The base plate holds a model servo's bracket against a wooden fuselage wall, by wood glue or by four 2 mm screws at 41.5 × 27.5 mm, centred 17.5 mm above the plate's lower edge. Measured from that edge and the upright centreline, it takes a 3 mm thick tray at right angles, centred 23.5 mm up, with a 12 mm tenon in the middle and two 7 mm ones that end 24.5 mm out, and at the same ends two 3 mm thick braces with heels from 6.5 to 12.5 mm up; all of these reach 3 mm deep. A pushrod pulls along the wall with up to 47 N, 38 mm up and 24 mm out from it, in damp air; the wall is free for 55 mm of length and up to 37 mm of height, where a horn turns, and 20,000 plates are needed a year.

The plate has to glue to wood and take tenons 3 mm deep, so I cut it from 3 mm plywood by laser; the tenons then end flush with the wall side. All slots are 0.25 mm higher than what enters them, for glue. Those at the ends are open, because tray and braces reach right to the plate's ends.

The pull acts 21 mm above the middle of the screws. Each takes 47 / 4 = 12 N directly and 47 × 21 / (4 × 24.9) = 10 N from the twist, so 22 N sideways at most. Under a 2 mm screw through 3 mm that is 3.7 N/mm², which plywood bears easily. The pull also acts 24 mm out from the wall and tilts the plate about one end, 45 mm from the far screws, so it draws each of those two out with 47 × 24 / (2 × 45) = 13 N. In plywood or spruce a 2 mm screw tears out at about 30 N per mm of thread, so 2 mm of thread in the wall is enough.

The plate is 49 × 35 mm, which leaves 2.5 mm of wood outside every hole. Between the upper holes nothing is fastened, so the edge drops by 5 mm there and leaves two ears, their outer corners rounded at 3 mm.

The model, in FreeCAD:

```python
"""Base plate. Lies flat: x along the bracket, y up from its lower edge."""

import FreeCAD as App
import Part
from FreeCAD import Vector

PLY, JOINT_PLAY = 3, 0.25
MOUNT_L = 49
BASE_H = 35
BASE_WAIST_Z = 30
BASE_FOOT_R = 1
EAR_L, EAR_R, EAR_INNER_R = 9.7, 3, 2
BASE_HOLE, BASE_HOLE_PITCH = 2.5, (41.5, 27.5)
TRAY_Z = 25
END_TENON, MID_TENON = 7, 12
GUSSET_DROP = 15.5
GUSSET_HEEL = 6


def slot(x, y, length, width):
    """Box through the plate, centred on x, y."""
    return Part.makeBox(length, width, PLY, Vector(x - length / 2, y - width / 2, 0))


def upright_edges(shape):
    return [e for e in shape.Edges if e.BoundBox.ZLength > PLY / 2]


half, tray_y = MOUNT_L / 2, TRAY_Z - PLY / 2

plate = Part.makeBox(MOUNT_L, BASE_H, PLY, Vector(-half, 0, 0))
waist_l = MOUNT_L - 2 * EAR_L
plate = plate.cut(Part.makeBox(waist_l, BASE_H, PLY, Vector(-waist_l / 2, BASE_WAIST_Z, 0)))

plate = plate.makeFillet(EAR_INNER_R, [e for e in upright_edges(plate)
                                       if abs(e.CenterOfMass.x) < half - EAR_R])
plate = plate.makeFillet(EAR_R, [e for e in upright_edges(plate)
                                 if abs(e.CenterOfMass.x) > half - EAR_R and e.CenterOfMass.y > TRAY_Z])
plate = plate.makeFillet(BASE_FOOT_R, [e for e in upright_edges(plate)
                                       if e.CenterOfMass.y < 0.01])

cuts = []
for sx in (-1, 1):
    for sy in (-1, 1):
        centre = Vector(sx * BASE_HOLE_PITCH[0] / 2, BASE_H / 2 + sy * BASE_HOLE_PITCH[1] / 2, 0)
        cuts.append(Part.makeCylinder(BASE_HOLE / 2, PLY, centre))

heel_y = TRAY_Z - PLY - GUSSET_DROP + GUSSET_HEEL / 2
for x in (-half, half):
    cuts.append(slot(x, tray_y, 2 * END_TENON + JOINT_PLAY, PLY + JOINT_PLAY))
    cuts.append(slot(x, heel_y, 2 * PLY, GUSSET_HEEL + JOINT_PLAY))
cuts.append(slot(0, tray_y, MID_TENON + JOINT_PLAY, PLY + JOINT_PLAY))

result = plate.cut(cuts)
Part.show(result)
```
